A small robot vacuum is driven by two tyred wheels on one axle, and this is the wheel under the tyre. The tyre is soft rubber, 6 mm wide and 30 mm across outside; its bore is 24.25 mm unstretched, has a groove 0.5 mm deep round its middle, and should be stretched by about 3%. From the tyre's middle plane, the 2.5 mm knurled steel axle ends 3.7 mm outboard, a bearing face stands 3.9 mm inboard, and the housing's round wall is 9 mm outboard on the axle's line. The wheel carries about 2 N and must pass up to 99 mN m from the axle, on damp and dusty floors. 400,000 a year are needed.

Polypropylene is cheap, unharmed by water and tough enough to be pressed onto a knurl without cracking, so the wheel is moulded in it.

The rim is 25 mm across and 6 mm wide, which stretches the tyre by 3%. A bead 0.5 mm high round its middle fits the tyre's groove and keeps the tyre from walking off sideways. Rim and hub hang on one middle web, 1.4 mm thick, so that the mould parts there and both halves draw freely.

The hub's bore is blind, 2.42 mm wide and 7.4 mm deep. The axle's end stops on its floor, which sets the track without a gauge and keeps hair off the axle's outer end. Inboard, the hub ends 0.2 mm from the bearing face and so takes the side thrust.

CAD program (CadQuery, mm):

```python
"""Wheel."""

from math import radians, tan
import cadquery as cq

LEAD_IN = 0.3
SHAFT_D = 2.5
PRESS = 0.04
RIM_R = 12.5
TYRE_W = 6
TYRE_X = 15.8
AXLE_L = 39
SADDLE_X = 10.8
SADDLE_T = 2.4
BEAD = 0.5


def slope(height, angle):
    return height * tan(radians(angle))


def spun(profile):
    """A profile of (radius, z) revolved about z."""
    return cq.Workplane("XZ").polyline(profile).close().revolve(360, (0, 0, 0), (0, 1, 0))


def peg(diameter, z0, z1, draft):
    """Round, rooted at z0, with the diameter at its tip z1."""
    return spun([(0, z0), (diameter / 2 + slope(abs(z1 - z0), draft), z0), (diameter / 2, z1), (0, z1)])


def bore(diameter, mouth, end):
    """A hole with a lead-in at its mouth and the diameter at its end. Press seats have no draft."""
    into = LEAD_IN if end > mouth else -LEAD_IN
    r = diameter / 2
    return spun([(0, mouth), (r + LEAD_IN, mouth), (r, mouth + into), (r, end), (0, end)])


def bead(radius):
    """The ring that keeps a tyre on its rim."""
    return spun([(radius - 1, -1), (radius, -1), (radius + BEAD, 0), (radius, 1), (radius - 1, 1)])


def spoked(radius, half, hub, hub_half):
    """Rim, middle web and hub of a wheel, drafted both ways from its middle plane."""
    side = [(0, hub_half), (hub - 0.1, hub_half), (hub, 0.7), (radius - 1.8, 0.7), (radius - 1.6, half), (radius, half)]
    return spun(side + [(r, -z) for r, z in side[::-1]])


def make_wheel():
    """The axle is pressed in to the floor of its blind bore."""
    hub_half, stop = TYRE_X - SADDLE_X - SADDLE_T / 2 - 0.1, AXLE_L / 2 - TYRE_X
    return (
        spoked(RIM_R, TYRE_W / 2, 2.9, hub_half)
        .edges(cq.selectors.RadiusNthSelector(-1))
        .chamfer(LEAD_IN)
        .union(peg(SHAFT_D + 2.6, hub_half, stop + 1.2, 10))
        .cut(bore(SHAFT_D - 2 * PRESS, -hub_half, stop))
        .union(bead(RIM_R))
    )


result = make_wheel()
```
